Inside a drone's tail panel the load changes from a tube to a rear spar, and a rib must carry it across. With x aft from the panel's root leading edge, the tube is 18 mm in diameter, centred on x 172 in the panel's mid-plane, and ends 220 mm from the root; the rib stands at that end. The spar's front face is at x 276, with a mortise 10 mm high on the mid-plane, and hands over about 130 N across the panel. The 1 mm skins enclose a symmetrical section here that starts at x 69 and is 31.8 thick outside; three servo wires of 1.5 mm pass at x 125, and 120 ribs are needed a year.

The rib is a short beam: 130 N acts 104 mm behind the tube, which makes 13.5 N m. The weakest place is the tube's hole, where 29.6 mm of height loses 18.1. In 6 mm plywood that leaves 676 mm³, so the stress is 20 MPa, which good plywood bears with reserve. Aluminium is not needed, and plywood glues well to skins, tube and spar.

From the tube to the spar the rib is therefore solid. The opening for the wires, 40 x 14 mm, lies ahead of the tube, where this load does not pass.

A tenon 10 mm high enters the spar's mortise and sets the rib's height and station. The outline is laser-cut square, to the section at the rib's outboard face, where the tapering panel is smallest. As the section is symmetrical, the piece fits left and right panels.

The model, in FreeCAD:

```python
"""Tail inner rib. It is solid from the sleeve to the web, whose bending it takes."""

import math
import FreeCAD as App
import Part
from FreeCAD import Vector

BOND = 0.05
PLY, THICK_PLY = 4, 6
SKIN = 1.0
TENON = 10
HINGE_GAP = 1
TAIL_WEB_THICK = THICK_PLY
TAIL_SPAN, TAIL_CHORDS, TAIL_SWEEP, TAIL_HINGE = 700, (376, 203), 219, 0.67
TAIL_FLANK = [(1.6, 45), (8, 18), (38, 0), (34, 0), (70, -5.9)]
TAIL_TUBE_X = 172
SLEEVE_D = 18
SLEEVE_LENGTH = 220
TAIL_PLUG = (125, 0, 10)  # x, z, diameter
TAIL_RIBS = [(0, THICK_PLY), (SLEEVE_LENGTH - THICK_PLY, THICK_PLY), (460, PLY), (TAIL_SPAN - PLY, PLY)]  # place along the panel, thickness
Y = Vector(0, 1, 0)


def sin(a):
    return math.sin(math.radians(a))


def cos(a):
    return math.cos(math.radians(a))


def chain(*runs):
    """A closed wire of runs: three points are an arc, two a line, one a corner; lines bridge the gaps."""
    runs, edges = [[Vector(*p) for p in run] for run in runs], []
    for run, after in zip(runs, runs[1:] + runs[:1]):
        if len(run) > 1:
            edges.append((Part.Arc(*run) if len(run) == 3 else Part.LineSegment(*run)).toShape())
        if (after[0] - run[-1]).Length > 1e-6:
            edges.append(Part.LineSegment(run[-1], after[0]).toShape())
    return Part.Wire(edges)


def flank(arcs, k, chord, edge, wall, end):
    """One side of a section, wall inside its face, as runs of (x, height) from the nose to x = end."""
    x, z, heading, runs = 0, 0, 90, []
    for size, to in arcs:
        r = size * k
        if to == heading:
            runs.append([(x + s * cos(to) + wall * sin(to), z + s * sin(to) - wall * cos(to)) for s in (0, r)])
            x, z = x + r * cos(to), z + r * sin(to)
            continue
        cx, cz = x + r * sin(heading), z - r * cos(heading)
        runs.append([(cx - (r - wall) * sin(a), cz + (r - wall) * cos(a)) for a in (heading, (heading + to) / 2, to)])
        x, z, heading = cx - r * sin(to), cz + r * cos(to), to
    start, slope = runs[-1][-1], (edge - z) / (chord - x)
    return runs + [[start, (end, start[1] + (end - start[0]) * slope)]]


def tail_chord(s):
    """Leading edge and chord at s along a tail panel."""
    return TAIL_SWEEP * s / TAIL_SPAN, TAIL_CHORDS[0] + (TAIL_CHORDS[1] - TAIL_CHORDS[0]) * s / TAIL_SPAN


def tail_hinge_x(s):
    nose, chord = tail_chord(s)
    return nose + TAIL_HINGE * chord


def tail_flank(s, side, wall, end):
    """One side of the section at s, drawn on y = 0."""
    nose, chord = tail_chord(s)
    return [[(nose + x, 0, side * z) for x, z in run] for run in flank(TAIL_FLANK, chord / 100, chord, 0, wall, end - nose)]


def rib(upper, lower, thick, end, holes, slots, tenon):
    """A rib about y = 0. Holes are (x, z, diameter), slots (x, z, length, height), the tenon (z, length)."""
    z, length = tenon
    low, high, tip = z - TENON / 2, z + TENON / 2, end + length
    corners = [[(end, 0, high)], [(tip, 0, high)], [(tip, 0, low)], [(end, 0, low)]]
    wire = chain(*upper, *corners, *(run[::-1] for run in lower[::-1]))
    plate = Part.Face(wire).translated(Y * (-thick / 2)).extrude(Y * thick)
    for x, z, d in holes:
        plate = plate.cut(Part.makeCylinder(d / 2, 2 * thick, Vector(x, -thick, z), Y))
    for x, z, length, height in slots:
        r = height / 2
        a = length / 2 - r
        slot = chain(
            [(x + a, -thick, z - r), (x + a + r, -thick, z), (x + a, -thick, z + r)],
            [(x - a, -thick, z + r), (x - a - r, -thick, z), (x - a, -thick, z - r)],
        )
        plate = plate.cut(Part.Face(slot).extrude(Y * (2 * thick)))
    return plate


TAIL_WEB_BACK = HINGE_GAP + 0.5
TAIL_HINGE_WAY = Vector(tail_hinge_x(TAIL_SPAN) - tail_hinge_x(0), TAIL_SPAN, 0)
SLEEVE_HOLE = (TAIL_TUBE_X, 0, SLEEVE_D + 2 * BOND)
TAIL_TENON = (0, TAIL_WEB_THICK - 0.5)
k = 1
holes = [SLEEVE_HOLE]
slots = [(TAIL_PLUG[0], 0, 40, 14)]
tenon = TAIL_TENON

s, thick = TAIL_RIBS[k]
swept = Vector(TAIL_HINGE_WAY).normalize()
end = tail_hinge_x(max(s, TAIL_WEB_THICK * swept.x)) - TAIL_WEB_BACK - TAIL_WEB_THICK / swept.y - BOND

upper, lower = (tail_flank(s + thick, side, SKIN + 2 * BOND, end) for side in (1, -1))
result = rib(upper, lower, thick, end, holes, slots, tenon)
Part.show(result)
```
